A gear motor turns this shaft at up to 200 rpm to draw a small carriage along with 1 N, in both directions, and the carriage must stay put when power is off. Measured from the driven end, the first 5.5 mm sit in a coupling with a 3 mm bore and a set screw at 3 mm; an M4 x 0.5 nut, 6 mm long, travels with its centre from 11 to 25 mm; and a bronze bush, 3 mm bore and 4 mm long, starts at 30.2 mm and has to take the thrust both ways. The shaft goes in from the bush's end, through a 5 mm hole, and the case leaves room up to 36.3 mm. We need 2,000 a year in a shop with coolant about.

Coolant and a fine thread suggest stainless, and 303 cuts cleanly on a lathe, so the whole part is turned from bar.

The nut covers 8 to 28 mm, and the M4 x 0.5 thread runs from 6.9 to 28.1. Its lead angle is 2.5° (0.5 over π x 3.68), well below the friction angle, so it holds without power. A 3.3 mm relief gives the threading tool a place to run out.

The driven end is 2.98 mm for the coupling and the far journal 2.97 mm for the bush. A 4 mm collar stops 0.05 mm short of the bush's inner face, and a 2.3 mm groove beyond the bush takes an E-clip, so thrust is held both ways. No diameter exceeds 4 mm, so the screw passes the 5 mm hole. It ends at 35.7 mm.

The part in OpenSCAD (millimetres):

```openscad
// Feed screw.

$fn = 96;

FRAME_X = 36;
BUSH_L = 4;
BUSH_FLANGE = [6.5, 0.7];
BUSH_X = FRAME_X + BUSH_FLANGE[1] - BUSH_L;

FEED_X = 2.5;
FEED_D = 4;
SEAT_D = 2.98;
JOURNAL_D = 2.97;
RELIEF_D = 3.3;
GROOVE_D = 2.3;
GROOVE_W = 0.7;

THREAD_FROM = 6.9;
THREAD_TO = 28.1;
COLLAR_FROM = 29.2;
FEED_L = 35.7;
COLLAR_TO = BUSH_X - FEED_X - 0.05;
GROOVE_AT = BUSH_X + BUSH_L - FEED_X;

module feed_screw_profile() {
    r = FEED_D / 2;
    seat = SEAT_D / 2;
    journal = JOURNAL_D / 2;

    polygon([
        [0, 0],
        [seat, 0],
        [seat, THREAD_FROM - 1.2],
        [r, THREAD_FROM],
        [r, THREAD_TO],
        [RELIEF_D / 2, THREAD_TO],
        [RELIEF_D / 2, COLLAR_FROM],
        [r, COLLAR_FROM],
        [r, COLLAR_TO],
        [journal, COLLAR_TO],
        [journal, GROOVE_AT],
        [GROOVE_D / 2, GROOVE_AT],
        [GROOVE_D / 2, GROOVE_AT + GROOVE_W],
        [journal, GROOVE_AT + GROOVE_W],
        [journal, FEED_L - 0.2],
        [journal - 0.2, FEED_L],
        [0, FEED_L]
    ]);
}

rotate_extrude()
    feed_screw_profile();
```
